The rear cover of a serving robot closes the opening through which batteries and electronics are changed, and carries the main switch and the charging socket.

From the opening's centre, seen from behind:
- Opening 164 wide and 356 mm high, in a flat part of a rigid PVC shell.
- M4 threaded inserts in the shell at 88 mm to either side, at heights of ±57 and ±171 mm.
- Rocker switch, 35 mm right and 30 mm up, upright. It snaps into a 22 x 28.5 mm cut-out in a panel 0.8 to 3 mm thick.
- Charging socket with an M16 thread, 35 mm left and 30 mm up.
- Batteries and motor driver behind it need air.
- The room may warm by 15 K after fitting. PVC grows about 70 millionths per kelvin.
- Body colour; 60 a year.

A flat cover on a flat seat wants to be a flat sheet. I cut it by laser from 2 mm aluminium and paint it like the body; 2 mm lies in the range that the switch's snaps accept.

At 190 x 384 mm it laps the opening by 13 mm at the sides and 14 mm at top and bottom. Eight 5 mm holes take the M4 screws with 0.5 mm of play all round. The corner screws lie 192 mm from the middle, and aluminium grows 47 millionths per kelvin less than PVC, so 15 K shifts them by 192 x 15 x 0.000047 = 0.14 mm. The play takes that up, and also some scatter of the inserts.

The switch gets a 22 x 28.7 mm cut-out, and the socket a 16.2 mm hole. Four slots near the top and four near the bottom, each 90 x 4 mm, let warm air rise out and cool air follow. All of it comes from the same laser cut.

CAD program (FreeCAD, mm):

```python
"""Hatch."""

import FreeCAD as App
import Part
from FreeCAD import Vector

SIDES = (1, -1)  # both ways from the middle; seen from behind, +x is right and +y is up


def grid(x, y):
    """The four corners of a centred pattern, x and y from its middle."""
    return [(a * x, b * y) for a in SIDES for b in SIDES]


def slot(x, y, length, width, height):
    """A slot along x, centred on x and y, with its overall length."""
    r = width / 2
    h = length / 2 - r
    wire = Part.Wire([
        Part.LineSegment(Vector(x - h, y - r, 0), Vector(x + h, y - r, 0)).toShape(),
        Part.Arc(Vector(x + h, y - r, 0), Vector(x + h + r, y, 0), Vector(x + h, y + r, 0)).toShape(),
        Part.LineSegment(Vector(x + h, y + r, 0), Vector(x - h, y + r, 0)).toShape(),
        Part.Arc(Vector(x - h, y + r, 0), Vector(x - h - r, y, 0), Vector(x - h, y - r, 0)).toShape(),
    ])
    return Part.Face(wire).extrude(Vector(0, 0, height))


ROCKER_CUT_L = 28.5  # cut-out length
ROCKER_CUT_W = 22  # cut-out width
SOCKET_THREAD = 16  # thread, pitch 1 mm
COVER_T = 2
HATCH = (190, 384)
HATCH_SCREWS = [*grid(88, 171), *grid(88, 57)]
WIDE_HOLE = 5  # for M4, where a shell meets metal: 15 K moves the hatch's corner screws by 0.14 of their 0.5 of play
SWITCH_SPOT, SOCKET_SPOT = (35, 30), (-35, 30)
HATCH_VENTS = [(0, end * (120 + 10 * k)) for end in SIDES for k in range(4)]

hatch = Part.makeBox(*HATCH, COVER_T, Vector(-HATCH[0] / 2, -HATCH[1] / 2, 0))
hatch = hatch.makeFillet(10, [e for e in hatch.Edges if e.BoundBox.ZLength > COVER_T / 2])

cuts = [Part.makeCylinder(WIDE_HOLE / 2, COVER_T, Vector(x, y, 0)) for x, y in HATCH_SCREWS]
rocker_l = ROCKER_CUT_L + 0.2
cuts.append(Part.makeBox(ROCKER_CUT_W, rocker_l, COVER_T,
                         Vector(SWITCH_SPOT[0] - ROCKER_CUT_W / 2, SWITCH_SPOT[1] - rocker_l / 2, 0)))
cuts.append(Part.makeCylinder(SOCKET_THREAD / 2 + 0.1, COVER_T, Vector(*SOCKET_SPOT, 0)))
cuts += [slot(x, y, 90, 4, COVER_T) for x, y in HATCH_VENTS]  # air for the batteries and the driver
hatch = hatch.cut(cuts)

result = hatch
Part.show(result)
```
